Top housing of a small model servo, 50,000 a year. Datum: middle of the servo's underside, x toward the motor, z up, mm.

It closes a 23 x 12 gear deck at z 16.7, whose 0.4 thick lips stand 0.5 high with outer faces 0.5 inside the edge. Four 1.2 thread-forming screws at (±10.2, ±4.7) reach z 20.7. It holds a 4 x 7 x 2 ball bearing at x -5.7, z 23.8 to 25.8, and the top of a 0.99 pin at x 0.05, ending at z 24.3. The gear that turns on this pin ends at z 22.35 and needs 0.15 of end play. The largest gear inside it is 9.5 across.

A 1.6 wide lug on the output, reach 4.7, z 22.25 to 23.5, must stop 90 degrees either side of -x at 0.255 N m. The pin pushes with 40 N.

The helicopter frame has a 23.4 x 12.4 opening, entered from below by this part, and M2 screws at x ±13.9. The horn needs the spline free above z 26.6. Leave a flat for an 8 x 5 label. Dust, vibration.

This piece takes the servo's torque to the frame and needs fine internal detail, so I mould it in PA6-GF30. The mould parts at z 17.8, within the tabs, which are drafted 2 degrees both ways.

The bearing sits in a seat with twelve crush ribs, which centre it where the moulding varies. Its shoulder is relieved to 5.8 so that only the outer ring bears. A 9.2 ring round it runs into the 2.6 pin boss, so the 40 N is shared. The pin's seat is 0.98 for a push fit.

Two stop blocks grow from wall and roof, with inner faces at y ±3.5, so the bearing still passes between them. The lug meets about 1.2 mm² of each: 63 N gives 50 MPa.

The tabs are 2.9 thick, and blind pockets 2 deep keep the section from becoming a heavy lump. Side walls are about 0.9 and the roof 1, less 0.15 at the label. The roof thins to 0.7 over the pin and to about 0.5 over the edge of the lug's sweep, and the boss wall round the bearing is 0.6. The 1.0 pilot holes take the last 4 of each screw.

The model, in CadQuery:

```python
"""Gear cover."""

import math
import cadquery as cq

BODY_L, BODY_W, BODY_R = 23, 12, 1.1
CASE_TOP = 12.5
DECK_TOP = 16.7
WALL, DRAFT, PLAY, SEAM, EDGE_R, FLOOR_R, LEAD_IN = 0.9, 1, 0.05, 0.06, 0.15, 0.25, 0.3
ROOM = 0.15  # between faces that must stay clear at the mouldings' scatter
CRUSH, CRUSH_R = 0.08, 0.3  # ribs in a moulded seat: how tight across, and their radius
SCREW_INSET = 1.3
SCREW_X, SCREW_Y = BODY_L / 2 - SCREW_INSET, BODY_W / 2 - SCREW_INSET
SCREW_PITCH = 0.4
SCREW_PILOT = 1
PILOT_TOP = 21.3
GRIP = 0.01
CORNERS = [(i, j) for i in (-1, 1) for j in (-1, 1)]
SCREWS = [(i * SCREW_X, j * SCREW_Y) for i, j in CORNERS]
CENTRES = 5.75
OUTPUT_X = -5.7
PIN_X = OUTPUT_X + CENTRES
TAB_SPAN, TAB_W, TAB_R, TAB_DRAFT = 31.6, 11.8, 1.8, 2
TAB_BOTTOM, TAB_PARTING, TAB_TOP, TAB_STEP = 17, 17.8, 19.9, 0.05
TAB_BLEND, RIM_R = 0.2, 0.1
MOUNT_PITCH, MOUNT_D = 27.8, 2.3  # clearance for M2
POCKET_X, POCKET_Y, POCKET_R, POCKET_DEPTH = 13.5, 3.4, 1.2, 2
POCKET_L, POCKET_W, POCKET_DRAFT = 3.15, 3.55, 4
ROOF_W, ROOF_R, ROOF_TOP, ROOF_BLEND = 9.8, 0.9, 25, 4
ROOF_LINE = [(-12, 23.7), (-8.3, ROOF_TOP), (6.7, ROOF_TOP), (12, 23)]  # x, z
SHOULDER_LINE = [(-12, 22.9), (-7.8, 24.2), (1, 23.8), (12, 22.4)]  # a slope, then an arc
BOSS_D, BOSS_TOP, BOSS_HOLE = 8.3, 26.6, 4.2
LABEL_X = 3.3
LABEL_L = 5.4
LABEL_W = 8.4
LABEL_R = 0.4
LABEL_SINK = 0.15
ROOF_WALL = 1
LIP_W, LIP_H = 0.4, 0.5  # stepped joint between deck and cover
SWEEP_D, SWEEP_TOP, STOP_RIB_W, STOP_RIB_BOTTOM = 9.7, 23.65, 3.2, 22.4
RING_D, SEAT_RELIEF_D, SEAT_RELIEF_H = 9.2, 5.8, 0.1  # the ring is joined to the pin's boss
PIN_BOSS_D, PIN_BOSS_BOTTOM = 2.6, 22.5
PIN_D = 0.99
PIN_L = 11
PIN_Z = 13.3
BEARING_D = 7
BEARING_W = 2
BEARING_Z = 23.8
STOP_W = 1.6


def level(z, x=0):
    return cq.Workplane("XY", origin=(x, 0, z))


def rounded(length, width, radius):
    return cq.Sketch().rect(length, width).vertices().fillet(radius).reset()


def room(inset, post):
    """The plan inside walls of one thickness and the corner posts."""
    reach = 2 * SCREW_INSET
    return (
        cq.Sketch()
        .rect(BODY_L - 2 * inset, BODY_W - 2 * inset)
        .push([(i * (SCREW_X + reach), j * (SCREW_Y + reach)) for i, j in CORNERS])
        .face(rounded(2 * (reach + post), 2 * (reach + post), post), mode="s")
        .reset()
    )


def lips(grow=0):
    """The deck's lips along all four walls; grown, the cover's rebates."""
    return room(WALL - LIP_W - grow, SCREW_INSET + PLAY - grow)


def roof_side(drop=0):
    points = [(x, z - drop) for x, z in ROOF_LINE]
    start = (points[-1][0], CASE_TOP)
    return (
        cq.Sketch()
        .polygon([start, *points[::-1], (points[0][0], CASE_TOP), start])
        .vertices(">Y")
        .fillet(ROOF_BLEND)
        .reset()
    )


def shoulder_side(drop=0):
    points = [(x, z - drop) for x, z in SHOULDER_LINE]
    left, right = (points[0][0], CASE_TOP), (points[3][0], CASE_TOP)
    return (
        cq.Sketch()
        .segment(left, right)
        .segment(right, points[3])
        .arc(points[3], points[2], points[1])
        .segment(points[1], points[0])
        .segment(points[0], left)
        .assemble()
        .vertices(">Y")
        .fillet(ROOF_BLEND)
        .reset()
    )


def across(side, width):
    """A side profile, extruded to a width about the middle of the cover."""
    return cq.Workplane("XZ", origin=(0, width / 2, 0)).placeSketch(side).extrude(width)


def arched(width, radius, side):
    """A drafted block of the cover's length, topped by a side profile, with its upper edge rounded."""
    return (
        level(TAB_PARTING)
        .placeSketch(rounded(BODY_L, width, radius))
        .extrude(BOSS_TOP - TAB_PARTING, taper=DRAFT)
        .intersect(across(side, 2 * BODY_W))
        .faces()
        .filter(lambda face: face.normalAt().z > 0.5)
        .edges("(not |Y) or >X or <X")
        .fillet(EDGE_R)
    )


def cover_hollow():
    ceiling = across(shoulder_side(ROOF_WALL), 2 * BODY_W).union(
        across(roof_side(ROOF_WALL), ROOF_W - 2 * (WALL + EDGE_R))
    )
    hollow = (
        level(DECK_TOP)
        .placeSketch(room(WALL - PLAY, SCREW_INSET))
        .extrude(ROOF_TOP - DECK_TOP, taper=DRAFT)
        .intersect(ceiling)
    )
    # The room in which the stop lug swings; two stop blocks grow from wall and roof, just outside the bearing's way in
    sweep = level(STOP_RIB_BOTTOM, OUTPUT_X).circle(SWEEP_D / 2).extrude(SWEEP_TOP - STOP_RIB_BOTTOM)
    stops = (
        level(STOP_RIB_BOTTOM, OUTPUT_X + STOP_W / 2 + STOP_RIB_W / 2)
        .pushPoints([(0, j * (BEARING_D + BODY_W) / 2) for j in (-1, 1)])
        .rect(STOP_RIB_W, BODY_W)
        .extrude(ROOF_TOP - STOP_RIB_BOTTOM)
    )
    return hollow.union(sweep).cut(stops)


def socket(d, depth, lead_in=LEAD_IN):
    """The room of a blind hole along +z, with a lead-in at its mouth."""
    return (
        cq.Workplane("XZ")
        .polyline([(0, 0), (d / 2 + lead_in, 0), (d / 2, lead_in), (d / 2, depth), (0, depth)])
        .close()
        .revolve(360, (0, 0, 0), (0, 1, 0))
    )


def ribbed_seat(d, depth, ribs):
    """A socket with play, and crush ribs that centre and grip a part of diameter d, and give where the moulding comes out small."""
    bore, crest = d + PLAY, d - CRUSH
    crush_ribs = cq.Workplane().polarArray(crest / 2 + CRUSH_R, 0, 360, ribs).circle(CRUSH_R).extrude(depth)
    mouth = cq.Solid.makeCone(crest / 2 + LEAD_IN, crest / 2 - PLAY, LEAD_IN + PLAY)
    return cq.Workplane().circle(bore / 2).extrude(depth).cut(crush_ribs).union(cq.Workplane(obj=mouth))


tab_root = BODY_L / 2 - (TAB_TOP - TAB_PARTING) * math.tan(math.radians(DRAFT)) + TAB_BLEND
cover = (
    level(DECK_TOP)
    .placeSketch(rounded(BODY_L, BODY_W, BODY_R))
    .extrude(TAB_PARTING - DECK_TOP)
    .faces("<Z")
    .edges()
    .chamfer(SEAM)
    .union(arched(BODY_W, BODY_R, shoulder_side()))
    .union(arched(ROOF_W, ROOF_R, roof_side()))
)

# Mounting tabs, drafted both ways from the parting line
tabs_below = (
    level(TAB_PARTING)
    .transformed(rotate=(180, 0, 0))
    .placeSketch(rounded(TAB_SPAN + 2 * TAB_STEP, TAB_W + 2 * TAB_STEP, TAB_R + TAB_STEP))
    .extrude(TAB_PARTING - TAB_BOTTOM, taper=TAB_DRAFT)
)
tabs = (
    level(TAB_PARTING)
    .placeSketch(rounded(TAB_SPAN, TAB_W, TAB_R))
    .extrude(TAB_TOP - TAB_PARTING, taper=TAB_DRAFT)
    .union(tabs_below)
    .faces(">Z")
    .edges()
    .fillet(EDGE_R)
)
pockets = (
    level(TAB_TOP)
    .transformed(rotate=(180, 0, 0))
    .placeSketch(
        cq.Sketch()
        .rarray(2 * POCKET_X, 2 * POCKET_Y, 2, 2)
        .rect(POCKET_L, POCKET_W)
        .reset()
        .vertices()
        .fillet(POCKET_R)
        .reset()
    )
    .extrude(POCKET_DEPTH, taper=POCKET_DRAFT)
    .faces("<Z")
    .edges()
    .fillet(FLOOR_R)
)
mounts = level(DECK_TOP).rarray(MOUNT_PITCH, 1, 2, 1).circle(MOUNT_D / 2).extrude(TAB_TOP - DECK_TOP)
cover = cover.union(tabs).cut(pockets).cut(mounts)
rims = [edge for face in cover.faces("|Z").vals() for rim in face.innerWires() for edge in rim.Edges()]
cover = cover.newObject(rims).fillet(RIM_R)

# A blend where each tab meets the end wall
blend = (
    cq.Sketch()
    .push([(0, TAB_TOP + TAB_BLEND / 2)])
    .rect(2 * tab_root, TAB_BLEND)
    .reset()
    .push([(-tab_root, TAB_TOP + TAB_BLEND), (tab_root, TAB_TOP + TAB_BLEND)])
    .circle(TAB_BLEND, mode="s")
    .reset()
)
cover = cover.union(across(blend, BODY_W - 2 * BODY_R))

# Output boss and label recess
cover = (
    cover.union(level(SWEEP_TOP, OUTPUT_X).circle(BOSS_D / 2).extrude(BOSS_TOP - SWEEP_TOP))
    .faces(">Z")
    .edges()
    .fillet(EDGE_R)
    .cut(
        level(ROOF_TOP - LABEL_SINK, LABEL_X)
        .placeSketch(rounded(LABEL_L, LABEL_W, LABEL_R))
        .extrude(LABEL_SINK)
    )
)

# Gear room, with the rebate for the deck's lips
cover = cover.cut(cover_hollow()).cut(level(DECK_TOP).placeSketch(lips(PLAY)).extrude(LIP_H + ROOM))

# Bearing ring, and the boss for the gear pin
cover = (
    cover.union(level(SWEEP_TOP, OUTPUT_X).circle(RING_D / 2).extrude(ROOF_TOP - WALL - SWEEP_TOP + EDGE_R))
    .union(level(PIN_BOSS_BOTTOM, PIN_X).circle(PIN_BOSS_D / 2).extrude(ROOF_TOP - WALL / 2 - PIN_BOSS_BOTTOM))
    .cut(socket(PIN_D - GRIP, PIN_Z + PIN_L - PIN_BOSS_BOTTOM).translate((PIN_X, 0, PIN_BOSS_BOTTOM)))
)

# Bearing seat; its shoulder bears on the outer ring only
cover = (
    cover.cut(ribbed_seat(BEARING_D, BEARING_Z + BEARING_W - SWEEP_TOP, 12).translate((OUTPUT_X, 0, SWEEP_TOP)))
    .cut(level(BEARING_Z + BEARING_W, OUTPUT_X).circle(SEAT_RELIEF_D / 2).extrude(SEAT_RELIEF_H))
    .cut(level(BEARING_Z + BEARING_W, OUTPUT_X).circle(BOSS_HOLE / 2).extrude(BOSS_TOP - BEARING_Z))
)

pilot = socket(SCREW_PILOT, PILOT_TOP - DECK_TOP, SCREW_PITCH / 2)
for x, y in SCREWS:
    cover = cover.cut(pilot.translate((x, y, DECK_TOP)))

result = cover
```
